Datum: centre of the mounting face; x across, y up, z forward; mm.
- Houses a three-pole 100 A, 690 V, 8 kV switch indoors; must resist flame. 60,000 a year.
- Width: 52.5.
- Mounts on TH35 rail (lips 1 thick) at y 0, or M5 screws at (17.5, 42.5) and (-17.5, -42.5).
- Sprung rail latch at x 8.75: 12.8 wide, 15.6 over wings, travel 2.5.
- Poles at x 0, ±17.5. Each end: copper strip 9.2 × 3.2, pad back z 8 from y 6.5, leg y 19–22.2, tail back z 28.4 to y 30.7.
- Wire clamps 13.6 wide at y ±28.7; wires enter at z 20–28.4.
- Arc chutes stand on pads, y 15–19.
- Carrier towers 13.4 × 15 slide 5.4 back; cross-bars 5.2 high.
- Two carrier return springs, 5 outside and 4.4 inside, stand on pips at (±17.5, 0), z 7.
- Cam 21 across, back to z 32.1.
- Cover on z 46; four 2.2 × 9.5 tapping screws at (±8.75, ±17.5), heads z 60.2.
- Joining keys 4.3 square at y ±14.5, z 14.5.

The base has to insulate, hold copper in place and grip a rail, so I mould it in flame-retardant glass-filled nylon. The channels open forward, the rail recess and pockets backward. Slides form only the side sockets, the rail hooks and the latch's grooves.

Pole channels 14.6 wide leave 2.9 mm walls at the 17.5 pitch. Grooves 2.6 wide and 3 deep between the mouths lengthen the surface path from wire to wire. Each contact pad is pinched in a seat 0.06 narrower than the strip, and a saddle carries its tail. Each arc chamber vents through the floor into a pocket at the back.

The rail recess is 35.5 × 5. Two fixed hooks reach up to 2 behind the upper lip, with a 1.2 slot for the 1 mm lip. Two diagonal feet, 2.5 thick with gussets, have open 5.5 slots for the M5 screws. Four 4.5 pillars with 1.75 pilot holes take the tapping screws.

CAD program (build123d, mm):

```python
"""Base."""

from math import radians, tan
from build123d import *

DRAFT = 0.6
WEB = 1.2
WALL = 1.6
RIB = 2
PLAY, FIT = 0.2, 0.1
WIDTH, HEIGHT, OVER_FEET, PITCH = 52.4, 75.5, 94, 17.5
SIDE, END = WIDTH / 2, HEIGHT / 2
FLOOR_Z = 7
RIM_Z = 46
GROOVE_W, GROOVE_DEEP, NOTCH_W, NOTCH_Z, BEAD_H = 2.6, 3, 3.4, 39.5, 0.3
MOUTH_W = 11.8
MOUTH_H = 8.4
MOUTH_Z = 20
FOOT_T, FOOT_TIP, FOOT_SLOT, FIXING_Y, GUSSET_GAP, GUSSET_Y, GUSSET_Z = 2.5, 15.8, 5.5, 42.5, 13.2, 41, 6.4
SOCKET = 4.5
SOCKET_DEEP = 1.8
SOCKET_KEY = 3.2
SOCKET_Y = 14.5
REAR_SOCKET_Z = 14.5
STUB_T = 5.2
STUB_Z = 32
CASE_Y = 17.5
CASE_L = 9.5
CASE_PILOT = 1.75
CASE_SEAT = 60.2
PILLAR_D = 4.5
PILLAR_Z = 58.6
RAIL_H, RAIL_Z, LIP_SLOT, REACH, HOOK_X, HOOK_W = 35.5, 5, 1.2, 2, 21, 7
LATCH_X = PITCH / 2
LATCH_W = 12.8
LATCH_L = 25
LATCH_WING = 1.4
WING_Z = 1.8
PEG_Y = -15
PEG_W = 5
PEG_L = 3
STRIP_W, STRIP_T, STRIP_R, SEAT_GRIP = 9.2, 3.2, 2.6, 0.06
PAD_Y, PAD_Z, LEG_Y, TAIL_Z = 6.5, 8, 19, MOUTH_Z + MOUTH_H
LIVE_Y = 30.7  # in the wire mouths live metal ends here, out of a test finger's reach
PAD_TOP = PAD_Z + STRIP_T
TIP_T = 1
GAP = 4.3
WIPE = 1.1
STROKE = GAP + WIPE
BRIDGE_Z = PAD_TOP + 2 * TIP_T + GAP
CAGE_W = 9.6
SCREW_Y = 28.7
CHANNEL_W, CHANNEL_END, NECK_Y, NECK_W, BAFFLE_Y, BAFFLE_W, VENT_W = 14.6, 33.2, 23.4, 10, 9.7, 10.8, 12
CHUTE_Y = 15
CONTACT_SPRING = (0.8, 6.4, 3.5, 9.4, 7.6)
WINDOW_L = STRIP_T + CONTACT_SPRING[4]
BAR_T = 3.5
LUG_RISE = STROKE + 0.3
PIP_D = 4
PIP_H = 1
BAR_Z = BRIDGE_Z + WINDOW_L
DRUM_L = RIM_Z - BAR_Z - BAR_T - LUG_RISE + STROKE
FLANGE_R = 10.5


def level(z):
    return Plane.XY.offset(z)


def mirrored(*points):
    """A whole outline from its right half."""
    return [*points, *((-x, *rest) for x, *rest in points[::-1])]


def poles():
    return GridLocations(PITCH, 0, 3, 1)


def both_ends():
    return PolarLocations(0, 2)


def pillars():
    return GridLocations(PITCH, 2 * CASE_Y, 2, 2)


def block(x, y, z, mode=Mode.ADD):
    """A box between limits; a single number is a width about the middle."""
    spans = [s if isinstance(s, tuple) else (-s / 2, s / 2) for s in (x, y, z)]
    with Locations(tuple((a + b) / 2 for a, b in spans)):
        Box(*(abs(b - a) for a, b in spans), mode=mode)


def post(d, z0, z1, draft=0, mode=Mode.ADD):
    """A round boss or hole, d across at z0 and narrowing toward z1."""
    size = dict(height=abs(z1 - z0), rotation=(180 * (z1 < z0), 0, 0), mode=mode)
    with Locations((0, 0, (z0 + z1) / 2)):
        if draft:
            Cone(d / 2, d / 2 - size["height"] * tan(radians(draft)), **size)
        else:
            Cylinder(d / 2, **size)


def side_sockets(z):
    """Keyed sockets in both sides, for an added pole or a joining key."""
    with BuildPart(mode=Mode.PRIVATE) as sockets:
        with GridLocations(WIDTH, 2 * SOCKET_Y, 2, 2), Locations((0, 0, z)):
            block(2 * SOCKET_DEEP, SOCKET, SOCKET)
            block(2 * SOCKET_DEEP, WALL, (0, SOCKET_KEY))
    return sockets.part


def feet():
    """Two slotted feet for M5 screws, with gussets."""
    root, tip = SIDE - PITCH, OVER_FEET / 2
    with BuildPart(mode=Mode.PRIVATE) as foot:
        with BuildSketch():
            Polygon((-root, END - GROOVE_DEEP), (root, END - GROOVE_DEEP), (root, END), (FOOT_TIP / 2, tip),
                    (-FOOT_TIP / 2, tip), (-root, END), align=None)
            Rectangle(PITCH - GROOVE_W, HEIGHT, mode=Mode.SUBTRACT)
            with Locations((0, tip)):
                SlotCenterToCenter(2 * (tip - FIXING_Y), FOOT_SLOT, 90, mode=Mode.SUBTRACT)
                RegularPolygon(FOOT_SLOT / 2 + 1, 4, mode=Mode.SUBTRACT)
        extrude(amount=GUSSET_Z)
        with BuildSketch(Plane.XZ.offset(-tip)):
            with Locations((0, FOOT_T)):
                Rectangle(GUSSET_GAP, GUSSET_Z, align=(Align.CENTER, Align.MIN))
        extrude(amount=tip - END, taper=DRAFT, mode=Mode.SUBTRACT)
        with BuildSketch(Plane.YZ):
            Polygon((GUSSET_Y, GUSSET_Z), (tip, FOOT_T + PLAY), (tip, GUSSET_Z), align=None)
        extrude(amount=PITCH, both=True, mode=Mode.SUBTRACT)
    return [Rot(0, 0, angle) * Pos(PITCH, 0) * foot.part for angle in (0, 180)]


def make_fixed_contact():
    half = STRIP_T / 2
    with BuildPart() as contact:
        with BuildSketch(Plane.YZ):
            with BuildLine():
                FilletPolyline((PAD_Y, PAD_Z + half), (LEG_Y + half, PAD_Z + half), (LEG_Y + half, TAIL_Z + half), (LIVE_Y, TAIL_Z + half),
                               radius=STRIP_R + half)
            trace(line_width=STRIP_T)
        extrude(amount=STRIP_W / 2, both=True)
    return contact.part


contact, leg, way = make_fixed_contact(), LEG_Y + STRIP_T, LATCH_W + 2 * (LATCH_WING + PLAY)
near, far, throat = RAIL_H / 2 + RIB, END - GROOVE_DEEP - WALL, LIVE_Y + 3 * PLAY
with BuildPart() as base:
    block(WIDTH, HEIGHT, (0, RIM_Z))
    with both_ends():  # creepage grooves
        with GridLocations(PITCH, 0, 4, 1):
            block(GROOVE_W, (END - GROOVE_DEEP, END), (FOOT_T, RIM_Z), Mode.SUBTRACT)
            block(NOTCH_W, (END - GROOVE_DEEP, END), (NOTCH_Z, RIM_Z), Mode.SUBTRACT)
        with GridLocations(3 * PITCH, 0, 2, 1):
            block(GROOVE_W, (END - GROOVE_DEEP, END), (0, FOOT_T), Mode.SUBTRACT)
    with BuildSketch(level(RIM_Z)):  # wire mouths, which funnel into the cages
        with both_ends(), poles():
            Polygon(*mirrored((CAGE_W / 2, SCREW_Y), (CAGE_W / 2, throat), (MOUTH_W / 2, END - WALL), (MOUTH_W / 2, END + 1)), align=None)
    extrude(amount=MOUTH_Z - RIM_Z, taper=DRAFT, mode=Mode.SUBTRACT)
    fillet([e for e in base.edges().filter_by(Axis.X).filter_by_position(Axis.Z, MOUTH_Z - FIT, MOUTH_Z + FIT) if abs(e.center().Y) > far], 1)
    with both_ends(), poles():  # sunk panels leave a bead along each groove
        block(MOUTH_W - 0.6, (END - BEAD_H, END), (GUSSET_Z, MOUTH_Z), Mode.SUBTRACT)
    with BuildSketch(level(RIM_Z)):  # room for the cages' laps and the cover's tabs
        with poles():
            Rectangle(CHANNEL_W, 2 * CHANNEL_END)
            Rectangle(MOUTH_W, HEIGHT)
    extrude(amount=TAIL_Z - RIM_Z, taper=DRAFT, mode=Mode.SUBTRACT)
    with BuildSketch(level(RIM_Z)):  # pole channels; baffles screen the carrier and keep the splitter plates in
        with poles():
            Rectangle(CHANNEL_W, 2 * throat)
            for y, gap, rib in (NECK_Y, NECK_W, WALL), (BAFFLE_Y, BAFFLE_W, WEB):
                with GridLocations(CHANNEL_W, 2 * y, 2, 2):
                    Rectangle(CHANNEL_W - gap, rib, mode=Mode.SUBTRACT)
    extrude(amount=FLOOR_Z - RIM_Z, taper=DRAFT, mode=Mode.SUBTRACT)
    with BuildSketch(level(FLOOR_Z)):  # saddles under the contacts' tails
        with GridLocations(0, 2 * NECK_Y, 1, 2):
            Rectangle(WIDTH - WALL, 2 * (NECK_Y - leg) + FIT)
    extrude(amount=TAIL_Z - PLAY - FLOOR_Z, taper=DRAFT)
    with both_ends(), poles():
        add(contact, mode=Mode.SUBTRACT)
    with BuildSketch(level(FLOOR_Z)):  # bosses behind the sockets
        with GridLocations(WIDTH - 2 * SOCKET_DEEP, 2 * SOCKET_Y, 2, 2):
            Rectangle(2 * WEB, SOCKET + 4)
    extrude(amount=REAR_SOCKET_Z + SOCKET - FLOOR_Z, taper=DRAFT)
    with both_ends():  # seats that pinch the contacts' pads
        block(WIDTH - 2 * WALL, (PAD_Y - WALL, BAFFLE_Y), (FLOOR_Z, PAD_Z + RIB))
        block(WIDTH - 2 * WALL, (CHUTE_Y, CHUTE_Y + WALL), (FLOOR_Z, PAD_TOP + 1))
        with poles():
            block(STRIP_W - SEAT_GRIP, (PAD_Y, LEG_Y), (PAD_Z, PAD_TOP + 1), Mode.SUBTRACT)
            block(STRIP_W + 1, (PAD_Y, CHUTE_Y), (FLOOR_Z, PAD_Z))
    with pillars():  # pillars for the case screws
        post(PILLAR_D, PILLAR_Z, FLOOR_Z, -0.5)
        post(CASE_PILOT, PILLAR_Z, CASE_SEAT - CASE_L - 1, mode=Mode.SUBTRACT)
    with GridLocations(2 * PITCH, 0, 2, 1):
        post(PIP_D, FLOOR_Z, FLOOR_Z + PIP_H)
    for across, keel in (WIDTH + 2, STUB_Z), (2 * PITCH, BAR_Z - RIB):  # carrier guides, open in the sides as windows
        with BuildSketch(level(RIM_Z)):
            Rectangle(across, STUB_T + 4 * PLAY)
        extrude(amount=keel - STROKE - 3 * PLAY - RIM_Z, taper=DRAFT, mode=Mode.SUBTRACT)
    with BuildSketch(level(RIM_Z)):  # room for the cam
        Circle(FLANGE_R + 2 * PLAY)
        Rectangle(2 * PITCH, FLANGE_R + WALL)
    extrude(amount=-DRUM_L - PLAY, taper=DRAFT, mode=Mode.SUBTRACT)
    add(side_sockets(REAR_SOCKET_Z), mode=Mode.SUBTRACT)
    with BuildSketch():  # recess and fixed hooks for the TH35 rail
        Rectangle(WIDTH + 2, RAIL_H)
    extrude(amount=RAIL_Z, taper=DRAFT, mode=Mode.SUBTRACT)
    with BuildSketch(Plane.YZ.offset(HOOK_X), Plane.YZ.offset(-HOOK_X)):
        with Locations((RAIL_H / 2, 0)):
            Polygon((0, 0), (1, RAIL_Z - LIP_SLOT), (-REACH, RAIL_Z - LIP_SLOT), (-REACH, REACH), align=None)
    extrude(amount=HOOK_W / 2, both=True)
    with BuildSketch():  # a pocket behind each terminal
        with GridLocations(PITCH, near + far, 3, 2):
            Rectangle(CHANNEL_W, far - near)
        with Locations((LATCH_X, -END)):
            Rectangle(way + 2 * WEB, HEIGHT, mode=Mode.SUBTRACT)
    extrude(amount=RAIL_Z, taper=DRAFT, mode=Mode.SUBTRACT)
    with BuildSketch(level(RAIL_Z)):  # each arc chamber vents into its own pocket, clear of the latch
        with GridLocations(PITCH, near + leg, 3, 2):
            Rectangle(VENT_W, leg - near - PLAY)
        with Locations((LATCH_X, -END)):
            Rectangle(way + 2 * WALL, HEIGHT, mode=Mode.SUBTRACT)
    extrude(amount=FLOOR_Z - RAIL_Z, mode=Mode.SUBTRACT)
    with BuildSketch():  # the mouths' sills are cored out
        with GridLocations(PITCH, throat + END, 3, 2):
            Rectangle(MOUTH_W, END - throat - 2 * WALL)
    extrude(amount=MOUTH_Z - WALL, taper=DRAFT, mode=Mode.SUBTRACT)
    with Locations((LATCH_X, -RAIL_H / 2)):  # the latch's way, and a peg that seats its spring and stops it
        block(LATCH_W + 2 * PLAY, 2 * LATCH_L, (0, RAIL_Z), Mode.SUBTRACT)
        block(way, 2 * LATCH_L, (WING_Z - PLAY, RAIL_Z), Mode.SUBTRACT)
        block(PEG_W, (PEG_Y - PEG_L, PEG_Y), (WING_Z + PLAY, RAIL_Z))
    add(feet())

result = base.part
```
